This lid closes the end of a drive module from above, over inverter and gearbox. Technicians take it off for service.

Coordinates: x from the module's middle, y from its centreline, z from the floor.
- Side panels: top flanges at z 419, with M8 nuts at x 297 and 395, y ±113.
- Cheeks beside the gearbox, 222 mm over their outer faces: two lips that fall at 53.5° from x 513.6, z 420.2, with M8 nuts at x 546.3, y ±88, z 376.
- Gearbox: a boss with its top at z 329 and an M10 thread at x 624, y 0.
- The inverter reaches z 408 as far as x 430.
- The next lid ends at x 188.

A small axis tag goes on the slope, on two M4 screws 44 mm apart. No load but its own weight. Indoor use, visible, 240 a year.

Three faces at different heights and angles have to be met, and one folded sheet does it. I take 3 mm S235, laser-cut and powder-coated, with two bends of 53.5°: a flat top, a slope about 110 mm long, and a level tab that lands on the gearbox's boss.

The top is 270 mm wide over the panels and narrows to 202 mm on the slope, inside the cheeks' bends. Four 9 mm holes fit the panels' nuts, two more the lips' nuts, and an 11 mm hole the boss. With seven screws in three planes the lid can't drum.

Two openings, 30 × 106 mm in the top and 38 × 114 mm in the slope, lie clear of the flanges and lips. Two 7.1 mm holes take pressed-in standoffs for the tag, so no loose nut sits behind it.

CAD program (CadQuery, mm):

```python
"""End lid."""

import math
import cadquery as cq

THIN = 3
STOUT = 5
CLEAR = {4: 4.5, 5: 5.5, 6: 6.6, 8: 9, 10: 11, 12: 13.5, 14: 15.5, 16: 17.5, 20: 22}
STANDOFF_D = 7.1
BOX_EYE = (624, 329)  # boss for the lifting eye, which holds the lid's tab
CHEEK_Y = 111
PANEL_TOP = 419
FLANGE_SCREW_Y = 113
END_LID_SCREWS = (297, 395)
LID_Z, LID_Y, LID_WAIST = PANEL_TOP + THIN, 135, 90
SLOPE_X, SLOPE_ANGLE = 516, 53.5
SLOPE_SCREW = (55, 88)  # down the slope, across
TAG_SCREW = (15, 22)


def sin(angle):
    return math.sin(math.radians(angle))


def cos(angle):
    return math.cos(math.radians(angle))


def tan(angle):
    return math.tan(math.radians(angle))


def setback(angle, radius):
    """From the corner where two faces would meet to the start of the bend between them."""
    return radius * tan(abs(angle) / 2)


def at_x(*places):
    """Filter for the edges centred at any of the given x."""
    return lambda edge: any(abs(edge.Center().x - x) < 1e-3 for x in places)


SLOPE = cq.Plane(
    origin=(SLOPE_X, 0, LID_Z),
    xDir=(cos(SLOPE_ANGLE), 0, -sin(SLOPE_ANGLE)),
    normal=(sin(SLOPE_ANGLE), 0, cos(SLOPE_ANGLE)),
)
across_slope = cq.selectors.ParallelDirSelector(SLOPE.zDir)

half, tab = CHEEK_Y - 2 * STOUT, 50
brow = SLOPE_X - setback(SLOPE_ANGLE, 2 * THIN)
drop = LID_Z - BOX_EYE[1] - THIN
hem = drop / sin(SLOPE_ANGLE) - setback(SLOPE_ANGLE, THIN)
root = SLOPE_X + drop / tan(SLOPE_ANGLE) + setback(SLOPE_ANGLE, THIN)
under = cq.Workplane(SLOPE).workplane(offset=-THIN)

# top panel
side = [(brow, half), (brow - 2, CHEEK_Y), (486, LID_Y), (255, LID_Y), (285, LID_WAIST)]
top_window = (
    cq.Workplane("XY", origin=(420, 0, PANEL_TOP))
    .rect(30, 106)
    .extrude(THIN)
    .edges("|Z")
    .fillet(10)
)
top = (
    cq.Workplane("XY", origin=(0, 0, PANEL_TOP))
    .polyline(side + [(x, -y) for x, y in reversed(side)])
    .close()
    .extrude(THIN)
    .edges("|Z").filter(at_x(255, 486)).fillet(6)
    .edges("|Z").filter(at_x(brow - 2)).fillet(2)
    .edges("|Z").filter(at_x(285)).fillet(20)
    .pushPoints([(x, s * FLANGE_SCREW_Y) for x in END_LID_SCREWS for s in (-1, 1)])
    .circle(CLEAR[8] / 2)
    .cutBlind(THIN)
    .cut(top_window)
)

# bend from the top panel down to the slope
brow_bend = (
    cq.Workplane("YZ", origin=(brow, 0, PANEL_TOP))
    .rect(2 * half, THIN, centered=(True, False))
    .revolve(SLOPE_ANGLE, (0, -THIN, 0), (1, -THIN, 0))
)

# slope
start = SLOPE_X - brow
slope_window = (
    under.moveTo(SLOPE_SCREW[0], 0)
    .rect(38, 114)
    .extrude(THIN)
    .edges(across_slope)
    .fillet(16)
)
slope = (
    under.moveTo(start, -half)
    .rect(hem - start, 2 * half, centered=False)
    .extrude(THIN)
    .edges(across_slope).edges("<Z").fillet(8)
    .pushPoints([(SLOPE_SCREW[0], s * SLOPE_SCREW[1]) for s in (-1, 1)])
    .circle(CLEAR[8] / 2)
    .cutBlind(THIN)
    .pushPoints([(TAG_SCREW[0], s * TAG_SCREW[1]) for s in (-1, 1)])
    .circle(STANDOFF_D / 2)
    .cutBlind(THIN)
    .cut(slope_window)
)

# bend from the slope out to the tab
hem_bend = (
    cq.Workplane(cq.Plane(SLOPE.toWorldCoords((hem, 0, -THIN)), xDir=(0, 1, 0), normal=SLOPE.xDir))
    .rect(2 * tab, THIN, centered=(True, False))
    .revolve(SLOPE_ANGLE, (0, 2 * THIN, 0), (-1, 2 * THIN, 0))
)

# tab on the lifting eye's boss
tip = BOX_EYE[0] + 22
eye_tab = (
    cq.Workplane("XY", origin=(0, 0, BOX_EYE[1]))
    .polyline([(root, -tab), (root + 20, -tab), (tip, -22), (tip, 22), (root + 20, tab), (root, tab)])
    .close()
    .extrude(THIN)
    .edges("|Z").filter(at_x(tip)).fillet(18)
    .edges("|Z").filter(at_x(root + 20)).fillet(10)
    .pushPoints([(BOX_EYE[0], 0)])
    .circle(CLEAR[10] / 2)
    .cutBlind(THIN)
)

result = top.union(brow_bend).union(slope).union(hem_bend).union(eye_tab)
```
